This is the main structural part of the right thigh in a powered walking trainer. Datum: hip axis, X forward, Y up, Z outward from the middle of the 8 mm output arm.

- Hold a 6804 bearing (20 × 32 × 7), outer face at Z −9.5.
- The arm, 38 wide, swings from 22° rearward to 102° forward of +Y. Stop it at both ends, softly first, against 70.8 N m.
- Clear a spring carrier (radius 45 with its scale, back at Z −10, recess Ø37 with its floor at Z −9), the arm's hub (radius 46.6) and the arm's shutter, a ring of radius 53.4 to 54.4 from Z −9, whose tab under the arm reaches down to Z −5.5.
- Seat a gear block at Z 3 on a line 7° rearward of −Y: four M4 at ±19.5 by 58 and 97, dowels Ø3 at ±19.5 by 67.
- Guide a 56 × 11.9 bar along −Y, outer face at Z −6, through 100 mm of travel: its upper end lies between Y −65 and −165. An M10 plunger locks it from the front at Y −180, Z −8.5.
- Take cuff screws, M4, at X ±32, Y −72.
- Take the plate that closes the bar's guide on the wearer's side: six M3 at X ±32, Y −112, −168 and −222. An M4 screw from the rear at Y −232, Z −13.5 stops the bar's travel.
- Take the cover's liner, two M4 at radius 33, 35° to each side of +Y, and the joint encoder's read head, two M3 13 apart, 49 out on a line 60° rearward of −Y.
- 60 a year; keep it light.

One piece holds bearing, gear block and bar guide, so their alignment comes from the mill. At 60 a year, 7075 plate milled from both sides and hard anodised needs no tooling, and the coat suits the sliding bar. The bearing seat, dowel holes and threads must be masked: a coat of 0.05 would close the seat by about 0.05, twice its N7 band.

The bar runs in a channel 56.2 wide, open toward the wearer so that a cutter reaches it. Its walls are 7.9 thick and its 3.9 floor has two windows to save mass. A boss on the front edge gives the plunger 19 mm of length.

The round end is an 8.5 web. It is sunk to Z −11 round a Ø36 bearing boss, which leaves the carrier 1 mm.

Two lugs 12 long and 6 thick stop the arm. Each has a hole for a polyurethane cord, and metal bears after 0.5 mm. The stop force is 70.8 / 0.0454 = 1560 N. Acting 6 mm above the lug's root, it gives about 65 MPa.

The model, in build123d:

```python
"""Right hip frame."""

import math
from functools import cache
from build123d import *

RANGE = dict(hip=(-20, 100), knee=(0, 100), ankle=(-20, 20), abduction=(-2, 15))
OVERRUN = dict(hip=(2, 2), knee=(0.5, 1), ankle=(2, 2))  # from the controller's limits to the buffers
PITCH = {2.5: 0.45, 3: 0.5, 4: 0.7, 5: 0.8, 6: 1, 10: 1, 14: 1, 16: 1}
CLEAR = {2.5: 2.9, 3: 3.4, 4: 4.5, 5: 5.5, 6: 6.6}
LEAD_IN = 0.4
CUTTER_R = 3.5  # inside corners of milled walls
DOWEL_D = 3
FRAME_DOWEL = 5
PLATE_THREAD = 6
CUFF_THREAD = 11
COUNTERBORE = {4: 8, 5: 9.5}
TILT = 7  # both gearmotors of a thigh lean this far from its length, and so pass side by side
BEARING_D = 32
BEARING_W = 7
BEARING_SEAT = BEARING_D - 0.02  # N7
LIP_D = 27
ARM_W = 38
HEAD_AT, HEAD_R, HEAD_PITCH = 53, 49, 13
BLOCK_FRONT = 52
BLOCK_STEP = 103
BLOCK_HALF = 24.5
BLOCK_BOTTOM = 3
BLOCK_HEAD = -1.5
BLOCK_STATIONS = (58, 97)
BLOCK_SCREWS = [(x, y) for x in (-19.5, 19.5) for y in BLOCK_STATIONS]
BLOCK_DOWELS, CHEEK_DOWELS = ([(x, y) for x in (-19.5, 19.5)] for y in (67, 65))
FRAME_BACK, FRAME_WEB, FRAME_R, FRAME_NECK, PEDESTAL_HALF = -18, -9.5, 53, 48, 38
GUIDE_HALF, GUIDE_TOP, GUIDE_SCREW_X, GUIDE_PLAY = 36, -2, 32, 0.1
BAR_HALF = 28
BAR_TOP = -6
LUG_R, LUG_L = 47, 12
BEARING_BOSS, DISC_FLOOR = 36, -11  # between the boss and the lugs the web is sunk for the spring cage
BUFFER_D, BUFFER_L, BUFFER_GIVE, BUFFER_AT = 3, 7, 0.5, 45.4  # a cord in each lug's face cushions the arm; then the metal beside it bears
BUFFER_HOLE = BUFFER_D - 0.1
PLUNGER_REACH = 19
PLUNGER_Z = -8.5
STOP_Z = -13.5
HIP_GUIDE, HIP_PLUNGER, HIP_STOP = (62, 240), 180, 232
CUFF_AT = dict(hip=72, knee=120, ankle=224)  # from the frame's own axis
PLATE_SCREWS = dict(hip=(112, 168, 222), ankle=(96, 165, 259))
DISC_SCREW_R, DISC_SCREWS, DISC_SPOKE = 33, (145, 215), 11
DISC_WINDOWS = (21, 43, 62, 4.5)  # inner and outer radius, degrees from the neck, corners
RIM_TOP, SHUTTER_WAY = -6, 55.5  # the rim between the lugs backs the shutter, which passes the neck inside this radius
ADD, CUT, KEEP = Mode.ADD, Mode.SUBTRACT, Mode.INTERSECT


def sin(angle):
    return math.sin(math.radians(angle))


def cos(angle):
    return math.cos(math.radians(angle))


def turned(point, angle):
    """A point turned about the origin."""
    return point[0] * cos(angle) - point[1] * sin(angle), point[0] * sin(angle) + point[1] * cos(angle)


def ring_of(radius, angles):
    """Points at a radius, at angles from +Y."""
    return [turned((0, radius), a) for a in angles]


def spin(profile, at=Plane.XY):
    """A solid of revolution about the plane's Z, from (radius, z) corners."""
    return at * Solid.revolve(Face(Wire.make_polygon([(r, 0, z) for r, z in profile])), 360, Axis.Z)


def posts(points, d, z0, z1, mode=ADD, at=Plane.XY):
    add([at * Pos(*p, min(z0, z1)) * Solid.make_cylinder(d / 2, abs(z1 - z0)) for p in points], mode=mode)


def bores(points, d, z0, z1, at=Plane.XY):
    posts(points, d, z0, z1, CUT, at)


def prism(face, z0, z1, mode=ADD, at=Plane.XY):
    add([at * Pos(0, 0, z0) * Solid.extrude(f, (0, 0, z1 - z0)) for f in face.faces()], mode=mode)


def slab(x0, x1, y0, y1, z0, z1, r=0, mode=ADD, at=Plane.XY):
    prism(pane(x0, x1, y0, y1, r), z0, z1, mode, at)


def drilled(points, d, z, depth, at=Plane.XY, point=118):
    """Blind holes from the face at z; a negative depth goes down."""
    tip = math.copysign(d / 2 / math.tan(math.radians(point / 2)), depth)
    add([at * Pos(*p, z) * spin([(0, 0), (d / 2, 0), (d / 2, depth), (0, depth + tip)]) for p in points], mode=CUT)


def tapped(points, d, z, depth, at=Plane.XY):
    """Blind threads: the core hole goes two pitches further."""
    drilled(points, round(d - PITCH[d], 2), z, depth + math.copysign(2 * PITCH[d], depth), at)
    bores(points, d, z, z + depth, at)


def seat(d, z, depth, point=(0, 0), at=Plane.XY):
    """A bore with a lead-in at its mouth."""
    edge = math.copysign(LEAD_IN, depth)
    add(at * Pos(*point, z) * spin([(0, 0), (d / 2 + LEAD_IN, 0), (d / 2, edge), (d / 2, depth), (0, depth)]), mode=CUT)


def tube(outer, inner, z0, z1, mode=ADD):
    add(spin([(inner / 2, z0), (outer / 2, z0), (outer / 2, z1), (inner / 2, z1)]), mode=mode)


def route(corners, closed=False):
    """Lines and tangent arcs past (x, y, radius) corners."""
    points, edges, arcs = [Vector(c[0], c[1]) for c in corners], [], []
    for k, (p, c) in enumerate(zip(points, corners)):
        r = c[2] if len(c) > 2 and (closed or 0 < k < len(points) - 1) else 0
        if not r:
            arcs.append((p, None, p))
            continue
        back, on = (points[k - 1] - p).normalized(), (points[(k + 1) % len(points)] - p).normalized()
        half = math.acos(back.dot(on)) / 2
        arcs.append((p + back * (r / math.tan(half)), p + (back + on).normalized() * (r / math.sin(half) - r), p + on * (r / math.tan(half))))
    for k, (start, middle, end) in enumerate(arcs):
        if middle is not None:
            edges.append(Edge.make_three_point_arc(start, middle, end))
        if (closed or k < len(arcs) - 1) and (end - arcs[(k + 1) % len(arcs)][0]).length > 1e-6:
            edges.append(Edge.make_line(end, arcs[(k + 1) % len(arcs)][0]))
    return edges


def upward(face):
    return face if face.normal_at().Z > 0 else -face


def outline(corners, r=0):
    """A flat face inside corners that are rounded by their own radius, or by r."""
    return upward(Face(Wire(route([c if len(c) > 2 else (*c, r) for c in corners], closed=True))))


def pane(x0, x1, y0, y1, r=0):
    return outline([(x0, y0), (x1, y0), (x1, y1), (x0, y1)], r)


def disc(r, at=(0, 0)):
    return Pos(*at) * Face(Wire.make_circle(r))


def united(*faces):
    return Sketch(faces[0].faces()) + list(faces[1:])


def blended(sketch, r=CUTTER_R):
    """The sketch with its inside corners rounded, as a cutter leaves them."""
    done = []
    for face in sketch.faces():
        inside = [v for v in face.vertices() if sum(face.is_inside(Vector(v) + Vector(*p)) for p in ring_of(0.05, range(7, 360, 20))) > 10]
        done.append(face.fillet_2d(r, inside) if inside else face)
    return Sketch(done)


HEAD_HOLES = [(s * HEAD_PITCH / 2, HEAD_R) for s in (-1, 1)]
DRIVE_TURN = dict(hip=180 - TILT, knee=-TILT, ankle=0)  # of the drive in its link
DRIVE_HAND = dict(hip=1, knee=1, ankle=-1)  # the side of the drive that has the driver board and the read head
RUN = dict(hip=-1, knee=1, ankle=1)  # the way that the frame runs along Y


def arm_angle(joint, flexion):
    """Where the output link's arm points, from the link's +Y."""
    return dict(hip=-flexion, knee=180 - flexion, ankle=180 + flexion)[joint]


def arm_limits(joint):
    """The arm's angle at each buffer, and the side of the arm that meets it."""
    low, high = sorted(arm_angle(joint, RANGE[joint][k] + s * OVERRUN[joint][k]) for k, s in ((0, -1), (1, 1)))
    return (low, 1), (high, -1)


def in_frame(joint, points):
    return [turned(q, DRIVE_TURN[joint]) for q in points]


def pairs(joint, *along):
    """Screws in both walls of a guide."""
    return [(s * GUIDE_SCREW_X, RUN[joint] * y) for y in along for s in (-1, 1)]


def disc_screws(joint):
    return ring_of(DISC_SCREW_R, [a + 90 - 90 * RUN[joint] for a in DISC_SCREWS])


def disc_windows(joint):
    """Between the neck and the spokes that take the liner's screws."""
    inner, outer, neck, r = DISC_WINDOWS
    spokes = [pane(-DISC_SPOKE / 2, DISC_SPOKE / 2, 0, FRAME_R).rotate(Axis.Z, a) for a in DISC_SCREWS]
    ring = (disc(outer) - disc(inner)).rotate(Axis.Z, 90) - [outline([(0, 0), *ring_of(80, (-neck, 0, neck))]), *spokes]
    return Sketch([face.fillet_2d(r, face.vertices()).rotate(Axis.Z, 90 - 90 * RUN[joint]) for face in ring.faces()])


def head_turn(joint):
    return DRIVE_TURN[joint] - DRIVE_HAND[joint] * HEAD_AT


def buffer_points(joint):
    return [turned((side * (ARM_W + BUFFER_D) / 2, BUFFER_AT), angle) for angle, side in arm_limits(joint)]


def arm_way(joint, room):
    """All that the output link sweeps, with room at both ends."""
    (low, _), (high, _) = arm_limits(joint)
    half, steps = ARM_W / 2 + room, [low + (high - low) * k / 4 for k in range(5)]
    return outline([turned((half, 10), low), turned((half, 90), low), *ring_of(100, steps), turned((-half, 90), high), turned((-half, 10), high), (0, 0)])


def frame_end(joint, body, body_top):
    """The round end of a frame on its body: bearing seat, rim and stop lugs, and the pedestal of the pinion block."""
    pedestal = pane(-BLOCK_HALF, BLOCK_HALF, BLOCK_FRONT + 0.5, BLOCK_STEP + 4, 4).rotate(Axis.Z, DRIVE_TURN[joint])
    neck = (body & pane(-60, 60, RUN[joint] * 60, RUN[joint] * 62)).bounding_box()
    prism(blended(united(disc(FRAME_R), body, pane(neck.min.X, neck.max.X, 0, RUN[joint] * 60))), FRAME_BACK, FRAME_WEB)
    prism(body, FRAME_WEB, body_top)
    prism(pedestal, body_top, BLOCK_BOTTOM)
    bores([(0, 0)], 2 * SHUTTER_WAY, FRAME_WEB, BLOCK_BOTTOM)
    tube(2 * LUG_R, BEARING_BOSS, DISC_FLOOR, FRAME_WEB, CUT)
    with BuildPart() as rim:  # its ends stand up as the lugs
        tube(2 * FRAME_R, 2 * LUG_R, FRAME_WEB, BLOCK_BOTTOM)
        prism(arm_way(joint, BUFFER_GIVE + LUG_L), FRAME_BACK, BLOCK_BOTTOM + 1, KEEP)
        prism(arm_way(joint, BUFFER_GIVE), RIM_TOP, BLOCK_BOTTOM + 1, CUT)
    add(rim.part)
    bores(buffer_points(joint), BUFFER_HOLE, BLOCK_BOTTOM - BUFFER_L, BLOCK_BOTTOM)
    seat(BEARING_SEAT, FRAME_WEB, -BEARING_W)
    bores([(0, 0)], LIP_D, FRAME_BACK, FRAME_WEB)
    prism(disc_windows(joint), FRAME_BACK, FRAME_WEB, CUT)
    bores(disc_screws(joint), 4, FRAME_BACK, FRAME_WEB)
    bores([turned(q, head_turn(joint)) for q in HEAD_HOLES], 3, FRAME_BACK, FRAME_WEB)
    prism(pane(-13, 13, 58, 101, 6.5).rotate(Axis.Z, DRIVE_TURN[joint]), FRAME_BACK, BLOCK_BOTTOM, CUT)
    bores(in_frame(joint, BLOCK_SCREWS), CLEAR[4], FRAME_BACK, BLOCK_BOTTOM)
    bores(in_frame(joint, BLOCK_SCREWS), COUNTERBORE[4], FRAME_BACK, BLOCK_HEAD)
    drilled(in_frame(joint, BLOCK_DOWELS), DOWEL_D, BLOCK_BOTTOM, -FRAME_DOWEL)


def guide_frame(joint, groove, plunger, stop):
    """A frame whose body is a channel, open toward the wearer, in which a bar slides."""
    run, end, boss = RUN[joint], groove[1], BAR_HALF + PLUNGER_REACH
    side = [(GUIDE_HALF, plunger - 9, CUTTER_R), (boss, plunger - 9, 2), (boss, plunger + 9, 2)]
    if end > plunger + 9:
        side += [(GUIDE_HALF, plunger + 9, CUTTER_R), (GUIDE_HALF, end, 2)]
    rear = [(-GUIDE_HALF, 126, 10), (-PEDESTAL_HALF, 116, 10), (-PEDESTAL_HALF, FRAME_NECK, 6)] if joint == "hip" else [(-GUIDE_HALF, FRAME_NECK, 6)]
    corners = [(-GUIDE_HALF, end, 2), *rear, (GUIDE_HALF, FRAME_NECK, 6), *side]
    frame_end(joint, outline([(x, run * y, r) for x, y, r in corners]), GUIDE_TOP)
    slab(-BAR_HALF - GUIDE_PLAY, BAR_HALF + GUIDE_PLAY, run * groove[0], run * (end + 20), FRAME_BACK, BAR_TOP + GUIDE_PLAY, 5.5, CUT)
    for y0, y1 in ((122, (end + 100) / 2), ((end + 120) / 2, end - 14)):
        slab(-19, 19, run * y0, run * y1, BAR_TOP, GUIDE_TOP, 8, CUT)
    tapped(pairs(joint, *PLATE_SCREWS[joint]), 3, FRAME_BACK, PLATE_THREAD)
    tapped(pairs(joint, CUFF_AT[joint]), 4, FRAME_BACK, CUFF_THREAD)
    bores([(run * plunger, PLUNGER_Z)], 10, BAR_HALF, boss, Plane.YZ)
    bores([(run * stop, STOP_Z)], 4, -GUIDE_HALF, -BAR_HALF, Plane.YZ)


@cache
def make_hip_frame():
    with BuildPart() as p:
        guide_frame("hip", HIP_GUIDE, HIP_PLUNGER, HIP_STOP)
    return p.part


result = make_hip_frame()
```
